Along each side wall of a robot chassis runs a bundle of cables, which needs a shelf to lie on and be tied to. One design should fit both sides.

Measure from the wall's outer face, the shelf's top and its middle lengthwise. The wall ends 6 mm below the top. It has M4 threads 15 mm below the top, at the middle and 180 to each side. Two round flanges, 54 mm across and 5 thick, sit on the wall 44 mm below the top, 100 mm to one side of the middle and 132 to the other; on the opposite wall these are swapped.

On one side the shelf also carries two contactors of 0.17 kg, 86 mm out and 34 to each side of the middle, each on two M4 screws 54 apart lengthwise. A tyre turns 109 mm out. Cable bundles are up to 16 mm thick. 3,000 a year.

The load is light, under a kilogram or two of cable and contactors, so bent sheet is enough: DC01 steel, 1.5 mm, laser-cut with one bend, then zinc-plated.

A 22 mm flange hangs down the wall and takes the three screws. It would foul the round flanges, whose tops come within 17 mm of the shelf. So it is cut away for 88 mm on each side of the middle, from 72 to 160. That covers both spacings, 100 and 132, and lets one part fit either wall.

The shelf is 400 mm long and 80 wide. For 148 mm in the middle it widens to 104, which holds the contactors and stays 5 mm from the tyre. Four 5.4 mm holes there take clinch nuts, as thread in 1.5 mm sheet would strip.

Cables are held by ties through pairs of slots, each leaving a bridge of sheet. They form two lanes, 24 and 52 mm from the wall. Two more pairs, turned by a right angle, hold leads that branch outward.

The model, in build123d:

```python
"""Cable shelf."""

import math
from build123d import *

PLATE_T = 6
WALL_Y = 150
WALL_OUTER = WALL_Y + PLATE_T
SHELF_X, SHELF_Z, SHELF_L, SHELF_W, SHELF_T = 36, 156, 400, 80, 1.5
SHELF_BAY_L, SHELF_BAY_W = 148, 104  # the contactors stand here
SHELF_TIES_X, SHELF_TIES_Y = (-150, -40, 36, 112, 222), (180, 220)
POWER_TIES_X, POWER_TIES_Y = (-84, 36, 156), 208
CONTACTOR_L = 44
CONTACTOR_PITCH = 68
CONTACTOR_Y = 242
CLEAR = {3: 3.4, 4: 4.5, 5: 5.5, 6: 6.6, 8: 9, 10: 11}  # ISO 273 clearance holes
CLINCH_HOLE = 5.4
SIDES = (-1, 1)
UP = (0, 0, 1)


def polar(radius, angle, centre=(0, 0)):
    return (centre[0] + radius * math.cos(math.radians(angle)), centre[1] + radius * math.sin(math.radians(angle)))


def circle_of(diameter, count, start=0, centre=(0, 0)):
    return [polar(diameter / 2, start + k * 360 / count, centre) for k in range(count)]


CONTACTOR_FEET = circle_of(CONTACTOR_L + 10, 2)
CONTACTOR_BOLTS = [(SHELF_X + s * CONTACTOR_PITCH / 2 + x, CONTACTOR_Y) for s in SIDES for x, _ in CONTACTOR_FEET]
SHELF_BOLTS = [(SHELF_X + x, SHELF_Z - 15) for x in (-180, 0, 180)]
ORIGIN = [(0, 0)]
ON_BASE = (Align.CENTER, Align.CENTER, Align.MIN)


def at(x, y, z, up=UP, ahead=None):
    """A place whose z points along up and whose x points ahead."""
    return Plane((x, y, z), x_dir=ahead or ((1, 0, 0) if abs(up[0]) < 1e-9 else UP), z_dir=up).location


def boss(diameter, z0, z1, spots=ORIGIN, mode=Mode.ADD):
    with Locations(*[(x, y, z0) for x, y in spots]):
        Cylinder(diameter / 2, z1 - z0, align=ON_BASE, mode=mode)


def bore(diameter, z0, z1, spots=ORIGIN):
    boss(diameter, z0, z1, spots, Mode.SUBTRACT)


def drill(diameter, depth, places):
    """Holes that go into the work from places whose z points out of it."""
    with Locations(*places):
        Cylinder(diameter / 2, depth, align=(Align.CENTER, Align.CENTER, Align.MAX), mode=Mode.SUBTRACT)


def block(length, width, z0, z1, centre=(0, 0), radius=0, mode=Mode.ADD):
    extrude(Pos(0, 0, z0) * panel(length, width, centre, radius), z1 - z0, mode=mode)


def panel(length, width, centre=(0, 0), radius=0):
    with BuildSketch() as sketch:
        with Locations(centre):
            RectangleRounded(length, width, radius) if radius else Rectangle(length, width)
    return sketch.sketch


def outline(*corners, radius=0):
    """A polygon whose corners are rounded by radius, or by their own third number."""
    with BuildSketch() as sketch:
        Polygon(*[c[:2] for c in corners], align=None)
        for x, y, *own in corners:
            if r := own[0] if own else radius:
                fillet(sketch.vertices().sort_by_distance((x, y, 0))[0], r)
    return sketch.sketch


def folded(path, thickness):
    """The section of bent sheet that lies left of a path. The inside radius is one thickness, or a corner's third number."""
    points = [Vector(*p[:2]) for p in path]
    ways = [(b - a).normalized() for a, b in zip(points, points[1:])]
    near, far = [], []
    for corner, point, before, after in zip(path, points, ways[:1] + ways, ways + ways[-1:]):
        turn, inside = before.cross(after).Z, corner[2] if len(corner) > 2 else thickness
        other = point + Vector(0, 0, 1).cross(before + after) * (thickness / (1 + before.dot(after)))
        radii = (0, 0) if abs(turn) < 1e-9 else (inside + thickness, inside) if turn > 0 else (inside, inside + thickness)
        near.append((point.X, point.Y, radii[0]))
        far.append((other.X, other.Y, radii[1]))
    return Plane.XZ * outline(*near, *reversed(far))


SHELF_PATH = [(SHELF_BAY_W, 0), (0, 0), (0, -22)]


def tie_slots(spots, z0, z1, angle=0):
    """Pairs of slots that leave a bridge for a cable tie."""
    slots = [Pos(x, y, z0) * Rot(0, 0, angle) * panel(3.2, 8, (side * 5, 0), 1).face() for x, y in spots for side in SIDES]
    extrude(slots, z1 - z0, mode=Mode.SUBTRACT)


def on_shelf(spots):
    return [(y - WALL_OUTER, x - SHELF_X) for x, y in spots]


with BuildPart() as shelf:
    extrude(folded(SHELF_PATH, SHELF_T), SHELF_L / 2, both=True)
    for side in SIDES:
        block(16, 88, -30, 1, (0, side * 116), mode=Mode.SUBTRACT)  # the flange clears the wall's round flanges
        block(SHELF_W, SHELF_L, -SHELF_T, 0, (1.5 * SHELF_W, side * (SHELF_BAY_L + SHELF_L) / 2), 5, Mode.SUBTRACT)
    inner, outer = (on_shelf([(x, y) for x in SHELF_TIES_X]) for y in SHELF_TIES_Y)
    tie_slots(inner + on_shelf([(x, POWER_TIES_Y) for x in POWER_TIES_X]), -SHELF_T, 0)
    tie_slots([outer[0], outer[-1]], -SHELF_T, 0, 90)  # for leads that branch outward
    bore(CLINCH_HOLE, -SHELF_T, 0, on_shelf(CONTACTOR_BOLTS))
    drill(CLEAR[4], SHELF_T, [at(0, x - SHELF_X, z - SHELF_Z, (-1, 0, 0)) for x, z in SHELF_BOLTS])

result = shelf.part
```
